A depth camera looks out through a window in the sloping nose of a robot. This part holds it from the deck above, inside the hull.

Datum: on the deck's underside, midway between two M5 screws that already pass up through the deck, heads below, 72 mm apart across the robot.

- The middle of the camera's back lies 42 mm ahead of the datum and 51 mm below it. The camera looks forward and 9° up.
- Camera: 90 × 25 × 25 mm, 72 g, two M3 threads in its back 45 mm apart; its lead leaves the middle of the back.
- A cable way through the deck starts 36 mm behind the datum and must stay free.
- Shock of 3 g, so about 2 N.
- Dry space; 30 a year.

At 2 N strength is no issue; what counts is the camera's angle to its window. One fold sets it. The bracket is 2 mm 5052, laser-cut and bent once through 81°, so the hanging leg leans 9° and the camera's back lies flat on it.

The upper leg lies against the deck and uses the two M5 screws that are there anyway, through 5.5 mm holes, so the deck needs no more holes. It ends 14 mm behind them, well short of the cable way.

The part is 92 mm wide, about the camera's length, and the leg reaches 14 mm below the camera's middle, so the whole back is supported. Two 3.4 mm holes, 45 mm apart, take M3 screws from behind. A 14 mm hole between them lets the lead out. The sheet stays bare and is only tumbled, since it sits in a dry space.

The part in OpenSCAD (millimetres):

```openscad
// Camera bracket, drawn where it stands in the robot: z is the height above the ground, and forward is -y. The brief's datum is at (0, -238, 452).

$fn = 96;
eps = 0.01;

CLEAR_M3 = 3.4;
CLEAR_M5 = 5.5;
SIDES = [-1, 1];
SHEET = 2;
SHEET_R = 2;
WIDTH = 92;
HULL_TOP = 300;
SEAL_GAP = 2;
DECK_Z = 454;
COVER_Z = HULL_TOP + SEAL_GAP;
COVER = [[-321, COVER_Z + 0.2], [-297, DECK_Z]];  // the nose, as [y, z]
NOSE_LEAN = atan2(COVER[1][0] - COVER[0][0], COVER[1][1] - COVER[0][1]);
CAMERA_DOWN = 50;
CAMERA_DEEP = 23;
CAMERA_PITCH = 45;
CAMERA_HOLE = 14;
LIDAR_Y = -224;
LIDAR_SPOTS = [for (x = [-36, 36]) [x, LIDAR_Y - 14]];

// Directions on YZ: up along the nose, and out of it
UP = [sin(NOSE_LEAN), cos(NOSE_LEAN)];
OUT = [-cos(NOSE_LEAN), sin(NOSE_LEAN)];

CAMERA_SEAT = COVER[1] - CAMERA_DOWN * UP - (SHEET + CAMERA_DEEP) * OUT;
BRACKET_FOOT = CAMERA_SEAT - 14 * UP;
BRACKET_TOP = DECK_Z - SHEET;
BRACKET_CORNER = BRACKET_FOOT[0] + (BRACKET_TOP - BRACKET_FOOT[1]) * tan(NOSE_LEAN);

function arc(centre, r, from, to, steps = 24) =
    [for (i = [0:steps])
        let (a = from + (to - from) * i / steps)
        centre + r * [cos(a), sin(a)]];

// The section on YZ of the folded sheet
module folded() {
    outer_r = SHEET_R + SHEET;
    bend = [BRACKET_CORNER + outer_r * tan((90 - NOSE_LEAN) / 2), BRACKET_TOP - outer_r];
    polygon(concat(
        [BRACKET_FOOT],
        arc(bend, outer_r, 180 - NOSE_LEAN, 90),
        [[LIDAR_Y, BRACKET_TOP], [LIDAR_Y, BRACKET_TOP - SHEET]],
        arc(bend, SHEET_R, 90, 180 - NOSE_LEAN),
        [BRACKET_FOOT - SHEET * OUT]
    ));
}

module holes(spots, d, depth) {
    for (p = spots)
        translate([p[0], p[1], -depth - eps])
            cylinder(d = d, h = depth + 2 * eps);
}

// The camera's seat, z outward and y up
module on_camera_seat() {
    translate([0, CAMERA_SEAT[0], CAMERA_SEAT[1]])
        rotate([90 - NOSE_LEAN, 0, 0])
            children();
}

module camera_bracket() {
    difference() {
        rotate([90, 0, 90])
            linear_extrude(height = WIDTH, center = true)
                folded();
        on_camera_seat() {
            holes([for (s = SIDES) [s * CAMERA_PITCH / 2, 0]], CLEAR_M3, SHEET);
            holes([[0, 0]], CAMERA_HOLE, SHEET);
        }
        translate([0, 0, BRACKET_TOP])
            holes(LIDAR_SPOTS, CLEAR_M5, SHEET);
    }
}

camera_bracket();
```
